- Needed: 56 a year.
- Closes the end of a horizontal tie between two gantry portals and bolts it to a column pad or straight to a beam.
- Tie: rectangular steel tube, 160 mm wide, 100 mm high, 6 mm wall. Its centre is the datum.
- Mating face: flat, with four M12 threads at 50 mm left and right, in rows 71 mm below and 90 mm above the datum.
- Some ties have such an end piece at both ends, which shuts the tube.
- Worst load: a bending moment of 1.0 kNm about the horizontal axis, from a carriage hanging beside its beam.
- The piece may be no wider than the 160 mm column.
- Painted machinery hall, coolant mist.

A flat plate does this job: S235, laser-cut, drilled, then welded to the tube.

The moment is shared by two screws over a row distance of 161 mm, so each pulls with 1,000 / 0.161 / 2 = 3.1 kN. The upper row stands 40 mm above the tube's wall. With 80 mm of plate width behind each screw, 20 mm of thickness gives 3,100 x 40 / (80 x 20² / 6) = 23 MPa, and the face stays flat when the screws are tightened.

The outline is 160 x 215 mm. It reaches 90 mm below the tie's centre and 125 mm above it, following the uneven rows. The four holes are 13.5 mm, which leaves some play for aligning the portals.

A fifth 13.5 mm hole in the middle opens into the tube. It lets hot air out while the last seam is closed.

The part in build123d (millimetres):

```python
"""Tie flange."""

from functools import cache
from build123d import *

def pair(half, middle=0):
    return (middle - half, middle + half)


def grid(xs, ys):
    return [(x, y) for x in xs for y in ys]


PLATE = 20
CLEAR = {5: 5.5, 6: 6.6, 8: 9, 10: 11, 12: 13.5, 16: 17.5, 20: 22}
TIE_PAD, TIE_BOLTS = (pair(80), (-90, 125)), grid(pair(50), (-71, 90))


def outline(points, radius=0):
    with BuildSketch() as shape:
        Polygon(*points, align=None)
        if radius:
            fillet(shape.vertices(), radius)
    return shape.sketch


def oblong(xs, ys, radius=0):
    return outline([(xs[0], ys[0]), (xs[1], ys[0]), (xs[1], ys[1]), (xs[0], ys[1])], radius)


def top(points, z=0, at=Pos()):
    return [at * Pos(x, y, z) for x, y in points]


def drill(spots, diameter, depth=None):
    """Plain or tapped holes; a thread is drawn at its major diameter."""
    with Locations(*spots):
        Hole(diameter / 2, depth)


@cache
def make_tie_flange():
    with BuildPart() as part:
        extrude(oblong(*TIE_PAD), PLATE)
        drill(top(TIE_BOLTS + [(0, 0)]), CLEAR[12])
    return part.part


result = make_tie_flange()
```
